Two pairs of parallel links carry the top of a lifting table for dogs. This one belongs to the lower pair, which keeps the top level.

Requirements:
- Pivot centres 275 mm apart, equal to the upper pair's.
- At each pivot a ground pin, 11.95 mm in diameter, enters from the inner side. It ends 13.5 mm beyond the link's inner face and has an M8 thread in its end. Pin and link must be clamped as one, with no play; the pin turns elsewhere.
- An M8 screw with a 16 mm washer is available on the outer side.
- Load: 900 N of pull along the link. A dog at the table's side adds twist, about 85 N m shared by all four links.
- Hair and water must not collect inside.
- Two per table, 4,000 a year.

Pull alone would allow a flat bar, but the twist asks for a closed section. I choose mild steel box tube, 15 x 30 x 1.5 mm, powder coated.

The two walls do different jobs. The inner one is reamed to 12 mm and locates the pin. The outer one has only an 8.2 mm hole for the screw, so the pin butts against its inside: 15 - 1.5 = 13.5 mm. Tightening the screw clamps the wall between pin and washer, and the box isn't squeezed.

The pull gives 900 / (12 x 1.5) = 50 MPa of bearing in the reamed wall, and 10 MPa across the holed section. The twist is left for a test.

The tube runs 20 mm past each centre, 315 mm in all. That leaves 14 mm beyond the 12 mm hole for an end plug reaching 10 mm in. Both holes are drilled and reamed in one jig, because the centres must equal the upper pair's. They are plugged during powder coating: a coat of 0.06 mm would take 0.12 mm from the 12 mm diameter, and the pin has only 0.05 mm to spare.

The model, in CadQuery:

```python
"""Lower link."""

import cadquery as cq

LINK = (15, 30, 1.5)
LINK_L = 275
LINK_END = 20
AXLE_D = 12
AXLE_HOLE = 8.2


def sawn(section, length):
    """Box tube along +x from the origin."""
    w, h, wall = section
    bore = (
        cq.Workplane("YZ")
        .rect(w - 2 * wall, h - 2 * wall)
        .extrude(length)
        .edges("|X")
        .fillet(wall)
    )
    return cq.Workplane("YZ").rect(w, h).extrude(length).edges("|X").fillet(2 * wall).cut(bore)


def link_bar(*pins):
    """The inner wall, at +y, is reamed for each pin; the outer wall passes only its screw."""
    p = sawn(LINK, LINK_L + 2 * LINK_END)
    points = [(LINK_END + x, 0) for x in pins]
    for d, way in ((AXLE_D, 1), (AXLE_HOLE, -1)):
        # the normal of XZ is -y
        p = p.cut(cq.Workplane("XZ").pushPoints(points).circle(d / 2).extrude(-way * LINK[0]))
    return p


result = link_bar(0, LINK_L)
```
